Some hand drills have a 40 mm neck, and the stand that holds them has a collar for 43 mm. This loose part makes up the difference.

- Collar: 43 mm bore, 20 mm high, 52 mm outside, with a 0.8 mm chamfer at the top. A screw closes it across a 3 mm slit.
- Drill neck: 40 mm, and it may be 0.2 mm under size.
- The user drops the part in from above by hand. It must not fall through while the drill is out.
- The collar's grip must pass through it to the neck, against 10 Nm of torque.
- It must not mark the drill and must survive being dropped or lost in a drawer of tools.
- One per stand, 50,000 a year.

The part has to close with the collar, so it is a slit sleeve in a tough, yielding plastic: PP, moulded in one piece.

The sleeve is 43 mm outside at the flange and tapers by 0.6° a side, so it drops in easily. The bore tapers the same way, from 40.03 mm at the flange to 39.6 mm at the far end, which keeps the wall even at about 1.5 mm. The neck springs the narrow end open slightly, and a neck 0.2 mm under size is still held.

The slit is 8 mm wide at the flange and 8.8 mm at the far end. The collar can close its own 3 mm slit completely before this one shuts.

A 48 mm flange, 2.5 mm thick, rests on the collar's top and stops the sleeve from falling through, while staying inside the collar's 52 mm. The whole part is 20 mm high, so 17.5 mm of it lies in the collar.

The model, in CadQuery:

```python
"""Reducer 40. It stands on its flange, z = 0, upside down from its place in the collar."""

import cadquery as cq

LEAST_DRAFT = 0.6
COLLAR_BORE = 43
COLLAR_D = 52
REDUCER_H, REDUCER_FLANGE_D, REDUCER_FLANGE_T = 20, 48, 2.5  # sized to fit the collar


def round_body(d, length, z=0, draft=0):
    """A boss, core pin or bore that starts d across and runs up from z."""
    return cq.Workplane("XY", origin=(0, 0, z)).circle(d / 2).extrude(length, taper=draft)


def reducer_bore(neck):
    return round_body(neck + 0.05, REDUCER_H + 2, -1, LEAST_DRAFT)


neck = 40
gap = 8

flange = round_body(REDUCER_FLANGE_D, REDUCER_FLANGE_T, draft=3).faces(">Z").edges().fillet(1)
sleeve = flange.union(round_body(COLLAR_BORE, REDUCER_H, draft=LEAST_DRAFT))

# The corner where the sleeve rises from the flange
sleeve = (
    sleeve.edges("%CIRCLE")
    .filter(lambda e: abs(e.Center().z - REDUCER_FLANGE_T) < 0.01 and e.radius() < COLLAR_BORE / 2)
    .fillet(0.6)
)

slot = (
    cq.Workplane("YZ")
    .polyline([(-gap / 2, 0), (gap / 2, 0), (gap / 2 + 0.4, REDUCER_H), (-gap / 2 - 0.4, REDUCER_H)])
    .close()
    .extrude(COLLAR_D)
)

result = sleeve.cut(reducer_bore(neck)).cut(slot)
```
